This plate hangs a welding turntable's current collector under its steel deck and keeps the two electrically apart. The collector carries up to 800 A and gets warm.

Measure from the table's axis, angles from +x.

- Deck: flat underside, four M8 threads on a 258 mm circle at 60, 150, 240 and 330°.
- Collector: a copper disc, 220 mm across, with its upper face 20 mm below the deck. A tongue runs from it toward -y, between x = 52 and 100. Four 6.6 mm holes on a 170 mm circle, at 45, 135, 225 and 315°, are there to hold it.
- On the disc stand eight M6 screw heads with washers, 12 mm across and 9.2 mm high. They lie 72.5 mm out along each of the four axes, 19 mm to either side.
- A slip ring of 80 mm is lowered through the middle.

About 7 kg hangs here: copper 2, brass holders 3, brushes and rope 2. Expect grinding dust. We need 60 a year.

The plate must insulate, carry 7 kg and stay firm beside warm copper. Phenolic laminate does all three, and at 60 a year it is milled from 20 mm sheet, which sets the collector's level without spacers.

The outside is 284 mm, so the M8 washers on the 258 circle keep 5 mm of edge. Those washers are at frame potential. They stay 11 mm from the copper disc and 3.7 mm from its tongue.

Eight 14 mm holes go right through round the brush holders' screw heads. The screws then clamp metal on metal; with laminate in that joint, creep would loosen a contact that carries welding current.

The four screws that hold the disc sit in counterbores, 14 across and 11 deep, in the upper face. Head and washer take 7.6 mm, so 3.4 mm of air remains under the deck, and 9 mm of laminate carries the load.

The 90 mm bore lets the 80 mm slip ring pass with 5 mm all round.

The part in FreeCAD (millimetres):

```python
"""Insulating plate."""

import FreeCAD as App
import Part
from FreeCAD import Vector
from math import cos, radians, sin

CENTRE_HOLE = 90
INSULATION_D, INSULATION_T, INSULATION_PCD, INSULATION_ANGLE = 284, 20, 258, 60
BUS_PCD = 170
BRUSHES = 4
HOLDER_SCREWS = 38
HOLDER_SCREW_X = 72.5
HOLDER_SINK_D = 14
HOLDER_SINK = 11
CLEAR = {3: 3.4, 4: 4.5, 5: 5.5, 6: 6.6, 8: 9, 10: 11, 12: 13.5, 16: 17.5}
Z = Vector(0, 0, 1)


def polar(radius, angle, z=0):
    return Vector(radius * cos(radians(angle)), radius * sin(radians(angle)), z)


def bolt_circle(diameter, count, z=0, start=0):
    return [polar(diameter / 2, start + 360 * k / count, z) for k in range(count)]


def both(size):
    return (-size / 2, size / 2)


def rods(diameter, length, places):
    return [Part.makeCylinder(diameter / 2, length, p) for p in places]


INSULATION_HOLES = bolt_circle(INSULATION_PCD, 4, start=INSULATION_ANGLE)
BRUSH_PLACES = [App.Rotation(Z, 360 * k / BRUSHES) for k in range(BRUSHES)]
HOLDER_HOLES = [Vector(HOLDER_SCREW_X, y, 0) for y in both(HOLDER_SCREWS)]
BUS_HOLES = [place.multVec(hole) for place in BRUSH_PLACES for hole in HOLDER_HOLES]
BUS_SCREWS = bolt_circle(BUS_PCD, BRUSHES, start=180 / BRUSHES)

plate = Part.makeCylinder(INSULATION_D / 2, INSULATION_T)
plate = plate.cut(Part.makeCylinder(CENTRE_HOLE / 2, INSULATION_T))
plate = plate.cut(rods(CLEAR[8], INSULATION_T, INSULATION_HOLES))
plate = plate.cut(rods(HOLDER_SINK_D, INSULATION_T, BUS_HOLES))  # room for the holders' screws, which clamp metal on metal
plate = plate.cut(rods(CLEAR[6], INSULATION_T, BUS_SCREWS))
sinks = [p + Z * (INSULATION_T - HOLDER_SINK) for p in BUS_SCREWS]
plate = plate.cut(rods(HOLDER_SINK_D, HOLDER_SINK, sinks))  # the heads stay 3 clear of the deck

result = plate
Part.show(result)
```
